- The turning face of a measuring cell's rotary table; customers bolt their fixtures to it.
- Below it: a hub with a flange of 115 mm outside and 64 mm inside diameter, 10 mm thick. It has eight M6 threads on a 97 mm circle, the first at 22.5°.
- Fixtures use M6 screws on a 50 mm grid, centred on the axis, and may lie flat over the hub screws. They need a central bore to find the axis.
- A 4 mm gauge pin, 75 mm from the axis at 0°, passes through to set the table's zero.
- The cabinet deck is about 12 mm below the hub flange's top face.
- Load: 1,000 N with its centre up to 250 mm off the axis.
- Room: 320 mm diameter.
- Workshop air. The face mustn't glare into cameras.
- Needed: 200 a year.

A plain disc of 296 mm holds the grid out to ±100 mm both ways. I take 6061 aluminium, cut a blank and mill both sides, then coat it dark against glare.

At the hub's edge the load bends a section 273 mm wide with 1,000 N × 192 mm. At 15 mm thickness that is about 19 MPa. The thickness also gives M6 fifteen turns of thread.

A recess 2 mm deep centres the disc on the 115 mm flange. The hub screws sink 6.2 mm, so their 6 mm heads stay below the face. The 250 N m of tilt pulls the most loaded one with about 1.3 kN.

The grid leaves out the four places next to the centre, because a long screw there would run into the hub's flange. That leaves 20 grid threads, and eight more lie on a 266 mm circle. A 30 mm bore centres the fixtures, and the pin hole is reamed right through.

CAD program (CadQuery, mm):

```python
"""Table disc. Its underside lies on z = 0, 2 mm below the hub flange's top face."""

import math
import cadquery as cq

CLEAR = {3: 3.4, 4: 4.5, 5: 5.5, 6: 6.6, 8: 9, 10: 11}
ZERO_PIN = 4  # the gauge pin that sets the table's zero
LEAD = 0.5  # lead-in of bores and spigots
HUB_D = 115
DISC_D, DISC_T, DISC_RECESS, DISC_SEAT, DISC_BORE, GRID = 296, 15, 2, 8.8, 30, 50
TABLE_PIN = (75, 0)  # the gauge pin's place; it passes right through the disc

grid = [(GRID * i, GRID * j) for i in range(-2, 3) for j in range(-2, 3) if math.hypot(i, j) > 1.2]

# disc with centring bore and hub register, each with a lead-in
piece = (
    cq.Workplane("XY")
    .circle(DISC_D / 2)
    .circle(DISC_BORE / 2)
    .extrude(DISC_T)
    .cut(cq.Workplane("XY").circle(HUB_D / 2).extrude(DISC_RECESS))
)
piece = piece.faces(">Z").edges(cq.selectors.RadiusNthSelector(0)).chamfer(LEAD)
piece = piece.faces("<Z").edges(cq.selectors.RadiusNthSelector(0)).chamfer(LEAD)

top = cq.Plane(origin=(0, 0, DISC_T), xDir=(1, 0, 0), normal=(0, 0, 1))

result = (
    piece
    # hub screws and their heads
    .copyWorkplane(cq.Workplane(top))
    .polarArray(97 / 2, 22.5, 360, 8)
    .cboreHole(CLEAR[6], 11, DISC_T - DISC_SEAT)
    # M6 grid
    .copyWorkplane(cq.Workplane(top))
    .pushPoints(grid)
    .hole(6)
    .copyWorkplane(cq.Workplane(top))
    .polarArray((DISC_D - 30) / 2, 0, 360, 8)
    .hole(6)
    # zero pin
    .copyWorkplane(cq.Workplane(top))
    .pushPoints([TABLE_PIN])
    .hole(ZERO_PIN)
)
```
